A toy dinosaur's head is moved by a flat link that must slide 2 mm each way, along a line 18° above level, for each turn of a crankshaft. The link is 3 mm thick and has a window 9.8 mm wide along that line and 13.8 mm high. It lies 0.3 to 3.3 mm inside the gearbox wall, whose inner face is the datum. The wall is 1.4 mm thick with a greased 5.8 mm hole. The shaft is steel hexagon, 3 mm across flats. A crank outside has a 5.7 mm socket that runs from 1.7 to 2.8 mm outside the datum; a flat in it, 2.35 mm above the shaft's axis while the cranks are level, lets it fit one way only. Inside, a wheel's sleeve ends 14 mm from the datum. An assembly pin, ground to slide in 1.6 mm holes, passes 4.5 mm above the shaft while the cranks are level, and the link must then be at mid-stroke. Turning the head by hand can put 90 N on the link. The yearly number is 200,000.

The window's width calls for a round disc of 9.6 mm, set 2 mm off the shaft's axis. With the cranks level the link is at mid-stroke, so the offset stands square to the slide line, 18° from upright. The disc is 3.4 mm wide, a little more than the link. It meets the window's flat side in a line 3 mm long. At 90 N, with a joint stiffness near 2,000 MPa, the peak pressure is √(30 × 2,000/(π × 4.8)) = 63 MPa, which acetal should bear now and then; this is to be tested.

The wall keeps the link in place on one side. On the other I add a flange of 11.6 mm, wider than the window.

A 5.58 mm hub runs in the wall and enters the crank, with a flat on its end as the key. Inward, a 5.7 mm sleeve reaches 14 mm from the datum and meets the wheel's sleeve, so the two set their own spacing when pressed on. The hexagon bore is 0.09 mm tight, and relieved inside the sleeve. The pin's hole is 1.6 mm where it sets the angle and opens to 2.6 mm beyond, so the pin does not drag.

The part in build123d (millimetres):

```python
"""Neck eccentric. The shaft's axis is z. The gearbox wall's inner face, the datum, lies at z = -14.5, and the gearbox's inside is toward +z.
Up is -y, and the link's slide line rises toward -x."""

import math
from build123d import *

NECK_LEAN = 18


def tan(degrees):
    return math.tan(math.radians(degrees))


def sin(degrees):
    return math.sin(math.radians(degrees))


def cos(degrees):
    return math.cos(math.radians(degrees))


END_PLAY = 0.15
SHAFT_AF = 3
SHAFT_GRIP = 0.09
HUB_D = 5.6
HUB_END = 17.3
KEY_FLAT, KEY_L = 2.3, 1.2  # a flat on each hub's end lets its crank go home one way only
SLEEVE_D, SLEEVE_BORE, SLEEVE_END = 5.7, 3.6, -0.5  # wheel and eccentric are pressed on until their sleeves meet
TIMING_R, TIMING_D = 4.5, 1.6  # above each shaft a pin of the assembly nest passes through lid, eccentric and wheel
ECCENTRIC_D, STROKE = 9.6, 2
LINK_Y = -12.7
CASE_IN = 14.5
CASE_SPLIT = -11


def rod(a, b, d, draft=0):
    """A round post from a to b, d across at a, that widens toward b by its draft."""
    way = Vector(b) - Vector(a)
    plane = Plane(a, z_dir=way, x_dir=Vector(1, 0, 0.4).cross(way))
    return Solid.make_cone(d / 2, d / 2 + way.length * tan(draft), way.length, plane) if draft else Solid.make_cylinder(d / 2, way.length, plane)


def grown(points, by):
    """A polygon with every side moved outward."""
    sides = list(zip(points, [*points[1:], points[0]]))
    turn = math.copysign(1, sum(a[0] * b[1] - a[1] * b[0] for a, b in sides))
    normals = [(turn * (b[1] - a[1]) / math.dist(a, b), turn * (a[0] - b[0]) / math.dist(a, b)) for a, b in sides]
    return [tuple(p[i] + by * (m[i] + n[i]) / (1 + m[0] * n[0] + m[1] * n[1]) for i in (0, 1))
        for p, m, n in zip(points, [normals[-1], *normals], normals)]


def upright(points, z0, z1, draft=0.6):
    """A polygon in x and y, drawn from z0 to z1, that widens toward z1 by its draft."""
    return Solid.make_loft([Wire.make_polygon([(*p, z) for p in grown(points, abs(z - z0) * tan(draft))]) for z in (z0, z1)], ruled=True)


def oblong(a0, a1, b0, b1, frame=lambda a, b: (a, b)):
    return [frame(a0, b0), frame(a1, b0), frame(a1, b1), frame(a0, b1)]


def tipped(a, b, d, size=0.3, draft=0):
    """A pin from a to its chamfered tip b."""
    way = (Vector(b) - Vector(a)).normalized()
    edge = Vector(b) - way * size
    return rod(a, edge, d, -draft).fuse(rod(edge, b, d - 2 * tan(draft) * (edge - Vector(a)).length, -45))


def turned(z0, z1, d, x=0, y=0):
    return Solid.make_cylinder(d / 2, z1 - z0, Plane((x, y, z0)))


def hexagon(z0, z1, across_flats):
    return upright([(across_flats / 2 / cos(30) * cos(t), across_flats / 2 / cos(30) * sin(t)) for t in range(0, 360, 60)], z0, z1, 0)


def hub(start, way):
    """The journal of a wheel (way 1) or an eccentric, with the flat on its end that keys the crank."""
    return tipped((0, 0, start), (0, 0, way * HUB_END), HUB_D - 0.02, 0.2) - upright(oblong(-4, 4, -4, -KEY_FLAT), way * (HUB_END - KEY_L), way * (HUB_END + 1), 0)


def sleeve(start):
    return rod((0, 0, start), (0, 0, SLEEVE_END), SLEEVE_D, -0.55)


def shaft_bore(start, way):
    """The hexagon through a wheel or an eccentric, the round relief in its sleeve, and the hole for the timing pin."""
    return [hexagon(start - way, way * (HUB_END + 1), SHAFT_AF - SHAFT_GRIP), rod((0, 0, start), (0, 0, start + way * 0.5), SLEEVE_BORE, -45),
        rod((0, 0, start), (0, 0, SLEEVE_END - way), SLEEVE_BORE, 0.55), turned(-HUB_END, HUB_END, TIMING_D, 0, -TIMING_R)]


lean = NECK_LEAN

x, y, back = STROKE * sin(lean), -STROKE * cos(lean), CASE_SPLIT + 0.05
with BuildPart() as part:
    add([hub(LINK_Y, -1), turned(END_PLAY - CASE_IN, back, ECCENTRIC_D, x, y), turned(back, back + 1, ECCENTRIC_D + 2, x, y), sleeve(back + 1)])
    add([*shaft_bore(back + 1, -1), turned(END_PLAY - CASE_IN + 1.2, 0, 2.6, 0, -TIMING_R)], mode=Mode.SUBTRACT)

result = part.part
```
